Design the fixed axle for a belt-carrying idler wheel that also lets us tension the belt. Two per machine, 24 a year, always wet.

Datum: the nominal wheel axis on the floor of a channel in the support. The channel is 36.1 mm wide and runs fore and aft. Two M4 threads lie in its floor 2 mm ahead of the datum and 12.5 mm either side. The axle must shift from 1 mm back to 5 mm forward, pushed from behind by an M3 screw 3.5 mm above the floor.

The wheel's bronze hub has an 8 mm bore, from 30.0 to 39.8 mm off the floor. The belt pulls with 200 N at 35 mm. Another wheel's rim, 25.5 to 28.5 mm off the floor, comes within 5.85 mm of the nominal axis, or 4.85 when the axle is fully back. That wheel is an acetal disc of 122 mm, measured dry.

Tensioning and carrying go into one piece: a round flange that slides in the channel, with the axle standing on it. The flange is 36 mm across and 5 mm thick, so the channel guides it with 0.1 mm of play and the jack screw meets its rim. Two slots, 4.5 mm wide with 6 mm of travel, let the M4 screws clamp it anywhere in the range.

I turn it from 316 bar, which stands water and runs well in bronze, and mill the slots after. The stem is 14 mm thick at the flange, then necks to 8.4 mm where the other rim passes, from 22.5 to 29 mm off the floor. That clears the dry rim by 0.65 mm at the back stop and by 1.65 mm at nominal. Bending at the neck's root is 200 × 12.5 / (π × 8.4³ / 32) = 43 MPa.

A 9.4 mm neck would be stiffer, but clears the dry rim by only 0.15 mm at the back stop. Soaked acetal swells by about 0.2%, or 0.12 mm on the rim's 61 mm radius, and the 0.03 mm left is less than the play in the wheels and links, so the rim could rub. The 8.4 mm neck leaves 0.53 mm for that play when the rim is soaked. Above the neck a 9.4 mm collar gives the hub a shoulder to run against; it starts 0.5 mm beyond the rim's outer face.

The journal is 7.96 mm and ends 0.1 mm beyond the hub, so an M5 screw and washer keep the wheel on without clamping it.

The part in build123d (millimetres):

```python
"""Upper axle, standing on the channel's floor at z = 0, with X forward. The constants in Z count from the machine's middle plane, where the floor is at PAD_Z."""

from math import atan2, cos, degrees, radians, sin
from build123d import *

LEAD = 0.4
TRACK_Z = 95.5
DISC_T = 3
DISC_GAP = 5
DISC_RECESS = 1.2
LOWER_DISC_Z, UPPER_DISC_Z = TRACK_Z - DISC_GAP / 2 - DISC_T, TRACK_Z + DISC_GAP / 2
HUB_T = 4.5
AXLE_D = 8
PAD_Z = 64.5
SLIDE_D = 36
SLIDE_T = 5
SLIDE_SCREW = 12.5
TAKE_UP = (-1, 5)  # each track is tensioned by its own upper axle
COARSE = {2: 0.4, 2.5: 0.45, 3: 0.5, 4: 0.7, 5: 0.8}
CLEARANCE = {2: 2.4, 2.5: 2.9, 3: 3.4, 4: 4.5}


def polar(radius, angle, origin=(0, 0)):
    return origin[0] + radius * cos(radians(angle)), origin[1] + radius * sin(radians(angle))


def bearing_of(a, b):
    return degrees(atan2(b[1] - a[1], b[0] - a[0]))


SLIDE_SCREWS = [(sum(TAKE_UP) / 2, s * SLIDE_SCREW) for s in (1, -1)]


def side_plane(z, way=1):
    """A face at height z that looks along +Z (or, with way -1, along -Z), with X forward."""
    return Plane((0, 0, z), (1, 0, 0), (0, 0, way))


def chamfered(section):
    """The points of a section whose corners are (r, z) or (r, z, chamfer)."""
    points = []
    for a, p, b in zip(section[-1:] + section, section, section[1:] + section[:1]):
        points += [polar(p[2], bearing_of(p, q), p) for q in (a, b)] if len(p) > 2 else [p]
    return points


def turned(section):
    """A half section on XZ, to revolve about Z."""
    with BuildSketch(Plane.XZ) as sketch:
        Polygon(*chamfered(list(section)), align=None)
    return sketch.sketch


def pad(face, sketch, height, mode=Mode.ADD):
    extrude(face * sketch, height, dir=face.z_dir, mode=mode)


def bore(face, spots, *steps, lead=0.0, point=False):
    """Stepped holes (diameter, depth) into a face, with a lead-in and, if drilled blind, the drill's point."""
    section, top = [(0, 0)], 0
    for d, depth in steps:
        section += [(d / 2 + lead, 0), (d / 2, -lead)] if lead and not top else [(d / 2, -top)]
        section.append((d / 2, -depth))
        top = depth
    with BuildPart() as tool:
        revolve(turned([*section, (0, -top - point * 0.3 * steps[-1][0])]), Axis.Z)
    with Locations(*[Location(face) * Pos(*spot) for spot in spots]):
        add(tool.part, mode=Mode.SUBTRACT)


def tapped(face, spots, d, screw_depth):
    """Blind threads for screws that reach screw_depth."""
    pitch = COARSE[d]
    bore(face, spots, (d, screw_depth + 1.6 * pitch), (d - pitch, screw_depth + 3.2 * pitch), point=True)


UPPER_HUB_Z, UPPER_SLEEVE = UPPER_DISC_Z + DISC_T - DISC_RECESS, 5.3  # the sleeve ends outside the lower disc's plane
JOURNAL_R = AXLE_D / 2 - 0.02
NECK_R, NECK_Z, SLEEVE_Z = 4.2, LOWER_DISC_Z - 3, UPPER_HUB_Z - UPPER_SLEEVE - 0.1  # the lower disc's rim, swollen by water, passes the neck when the robot lies flat
COLLAR_R, COLLAR_Z = 4.7, LOWER_DISC_Z + DISC_T + 0.5  # the hub's shoulder, outside the lower disc's plane
UPPER_AXLE_END = UPPER_HUB_Z + HUB_T + 0.1
UPPER_AXLE_PIN = [(r, z - PAD_Z, *c) for r, z, *c in [(0, PAD_Z), (SLIDE_D / 2, PAD_Z, LEAD), (SLIDE_D / 2, PAD_Z + SLIDE_T, 0.2), (7, PAD_Z + SLIDE_T), (7, NECK_Z - 2.8), (NECK_R, NECK_Z), (NECK_R, COLLAR_Z), (COLLAR_R, COLLAR_Z), (COLLAR_R, SLEEVE_Z),
                  (JOURNAL_R, SLEEVE_Z), (JOURNAL_R, UPPER_AXLE_END, 0.3), (0, UPPER_AXLE_END)]]


def take_up_slots():
    with BuildSketch() as slots:
        with Locations(*[(0, y) for _, y in SLIDE_SCREWS]):
            SlotCenterToCenter(TAKE_UP[1] - TAKE_UP[0], CLEARANCE[4])
    return slots.sketch


with BuildPart() as axle:
    revolve(turned(UPPER_AXLE_PIN), Axis.Z)
    tapped(side_plane(UPPER_AXLE_END - PAD_Z), [(0, 0)], 5, 7)
    pad(Plane.XY, take_up_slots(), SLIDE_T, Mode.SUBTRACT)

result = axle.part
```
